In a fluorescence reader, twelve LEDs must line up with twelve fibres in a removable cartridge that never sits in quite the same place. Each LED and its ball lens ride in a sprung holder, to be designed here. Heights in mm below the cartridge's underside.

- Above each holder is a 90° cone, 2.6 across at the underside. The ball, 2.5 across, must centre itself in it; its middle then lies 0.47 below. At work the cartridge is pressed against one side of its slot, which puts the cones 0.3 off the rail's bores.
- A fixed rail guides the holder: bore 5.2 from 12 to 16 below, then 6.2 down to 30. The step must keep the holder in when the cartridge is out.
- A spring 5 across stands on a board at 30 below. It should be about 10 long at work, and pushes with 0.16 N.
- LED: 3 across, 5.3 long, domed, as close behind the ball as possible. Its leads leave downward through the spring.
- No light may reach the neighbours, 9 away.
- 3,600 a year.

Ball and LED are best glued in, and ABS bonds well. In black it keeps the light in. The barrel is turned from rod: outside and lens seat in one set-up, the LED's bore from behind.

The body is 5 mm across in a 5.2 mm bore, so it floats by 0.1 mm each way. That alone is short of the cones' 0.3 mm, but the barrel also tilts: with its body against the top of the rail's bore and the collar's foot, 8 mm lower, against the other side, the ball, 11.5 mm above the rail, stands 0.1 + 0.2 x 11.5 / 8 = 0.39 mm off. So the ball finds the cone by itself, with the barrel leaning by about 1°. A 6 mm collar, 2 mm high, takes the spring. With the cartridge out, it rises 2 mm and stops on the rail's step. A length of 18.8 mm puts the collar's foot 20 mm below the cartridge, which leaves the spring its 10 mm.

At the top a web 1 mm thick has a 2 mm hole. The ball sits on its upper edge. The LED's dome bears on the lower edge, out of a 3.1 mm bore. Both dip into the hole, which leaves about 0.1 mm between them, so little light is lost.

The part in FreeCAD (millimetres):

```python
"""LED barrel. z = 0 is the collar's foot, 20 below the cartridge's underside at work; z points up, towards the ball."""

import FreeCAD as App
import Part
from FreeCAD import Vector

BARREL_D = 5
BARREL_COLLAR = (6, 2)
BARREL_L = 18.8
LENS_SEAT = (2, 1)
LED_SIZE = (3, 5.3)


def turned(profile):
    """A solid of revolution about Z from (r, z) points."""
    points = [Vector(r, 0, z) for r, z in profile]
    face = Part.Face(Part.makePolygon(points + points[:1]))
    return face.revolve(Vector(0, 0, 0), Vector(0, 0, 1), 360)


BARREL_BORE = LED_SIZE[0] + 0.1
BARREL_PROFILE = [(0, 0), (BARREL_COLLAR[0] / 2, 0), (BARREL_COLLAR[0] / 2, BARREL_COLLAR[1]), (BARREL_D / 2, BARREL_COLLAR[1]),
                  (BARREL_D / 2, BARREL_L - 0.3), (BARREL_D / 2 - 0.3, BARREL_L), (0, BARREL_L)]

barrel = turned(BARREL_PROFILE)
barrel = barrel.cut(Part.makeCylinder(LENS_SEAT[0] / 2, BARREL_L))
barrel = barrel.cut(Part.makeCylinder(BARREL_BORE / 2, BARREL_L - LENS_SEAT[1]))

result = barrel
Part.show(result)
```
